The outer end of a turning track drum needs a cover that carries a bearing, keeps water out and takes torque from a ring gear to the drum. Zero is the middle of the sprocket's 4 mm web, positive outward. The drum's bore is 103 mm; four M8 bolts on a radius of 58.3 mm clamp cover, sprocket and drum. The ring gear is 95 mm outside, ends at −6 mm and has six M4 threads on a radius of 43.5 mm. A fixed carrier, 72 mm in diameter, reaches 5 mm. The bearing, 47 × 12 mm, lies from 8 to 20 mm, then a 40 × 7 mm shaft seal. A fixed bracket stands at 30 mm. Torque peaks at 80 N·m and the bearing's load at 1.8 kN. The drum is hosed and runs in mud. 600 a year.

Gear, bearing, seal and drum must share one axis, so the spigot, bearing seat and seal seat are turned in one chucking from 6061-T6. The cover is then drilled and anodised.

The spigot passes through the sprocket into the drum, with an O-ring groove at −9 mm. Its 95 mm recess laps 8 mm of the ring gear and centres it. The six M4 screws each see 80 / (6 × 0.0435) = 307 N, which friction carries at about 4 kN of preload. They pass from outside to inside, so they need sealing washers.

The flange is 136 mm in diameter and 11 mm thick under the M8 heads. Inside, a 78 mm recess clears the fixed carrier by 3 mm all round and 1.5 mm at its end. A 60 mm boss houses the seal and ends at 27 mm, 3 mm short of the bracket.

CAD program (OpenSCAD, mm):

```openscad
// Drive cover.

$fn = 96;
eps = 0.01;

CLEAR_4 = 4.5;  // ISO 273 medium
CLEAR_8 = 9;
BEARING_6005 = [25, 47, 12];  // ISO 15: bore, outside, width
SEAT_R = BEARING_6005[1] / 2 - 0.01;  // N7
SPROCKET_T = 4;
COVER_R = 68;
DRUM_NECK_R = 51.5;
COVER_FACE = 13;
COVER_BOSS_R = 30;
COVER_BOSS = 27;
DRUM_BOLT_R = 58.3;
RING_SCREW_R = 43.5;
OUTER_BEARING = 8;
GROOVE_W = 2.65;
GROOVE_DEEP = 1.5;
OUTER_GROOVE = -9;
GEAR_S = [-20, -6];
RING_D = 95;
CARRIER_D = 72;
STUB_FLANGE = 5;

function xy(p) = [p[0], p[1]];
function toward(a, b, distance) = a + distance * (b - a) / norm(b - a);

// A lathe profile of (radius, z) corners; a third number is that corner's chamfer.
function chamfered(profile) =
    let (n = len(profile))
    [for (i = [0 : n - 1])
        let (here = xy(profile[i]),
             before = xy(profile[(i + n - 1) % n]),
             after = xy(profile[(i + 1) % n]))
        each len(profile[i]) > 2
            ? [for (other = [before, after]) toward(here, other, profile[i][2])]
            : [here]];

module circle_of(r, count, first = 0) {
    for (k = [0 : count - 1])
        rotate(first + k * 360 / count)
            translate([r, 0, 0])
                children();
}

module hole(d, bottom, top) {
    translate([0, 0, bottom - eps])
        cylinder(d = d, h = top - bottom + 2 * eps);
}

SPIGOT_END = -14;
OUTER_LIP = OUTER_BEARING + BEARING_6005[2];
SHAFT_SEAL_R = 20;  // DIN 3760, 25 x 40 x 7

function o_ring_seat(r, at) = [
    [r, at - GROOVE_W / 2],
    [r - GROOVE_DEEP, at - GROOVE_W / 2],
    [r - GROOVE_DEEP, at + GROOVE_W / 2],
    [r, at + GROOVE_W / 2]
];

OUTER_COVER_PROFILE = [
    [RING_D / 2, SPIGOT_END, 0.5],
    [DRUM_NECK_R - 0.03, SPIGOT_END, 0.8],
    each o_ring_seat(DRUM_NECK_R - 0.03, OUTER_GROOVE),
    [DRUM_NECK_R - 0.03, SPROCKET_T / 2],
    [COVER_R, SPROCKET_T / 2],
    [COVER_R, COVER_FACE, 1],
    [COVER_BOSS_R, COVER_FACE],
    [COVER_BOSS_R, COVER_BOSS, 3],
    [SHAFT_SEAL_R, COVER_BOSS, 0.5],
    [SHAFT_SEAL_R, OUTER_LIP],
    [SEAT_R, OUTER_LIP],
    [SEAT_R, STUB_FLANGE + 1.5, 0.5],
    [CARRIER_D / 2 + 3, STUB_FLANGE + 1.5],
    [CARRIER_D / 2 + 3, GEAR_S[1]],
    [RING_D / 2, GEAR_S[1]]
];

module idler_cover() {
    difference() {
        rotate_extrude($fn = 240)
            polygon(chamfered(OUTER_COVER_PROFILE));
        circle_of(DRUM_BOLT_R, 4, 45)
            hole(CLEAR_8, SPROCKET_T / 2, COVER_FACE);
    }
}

difference() {
    idler_cover();
    circle_of(RING_SCREW_R, 6)
        hole(CLEAR_4, GEAR_S[1], COVER_FACE);
}
```
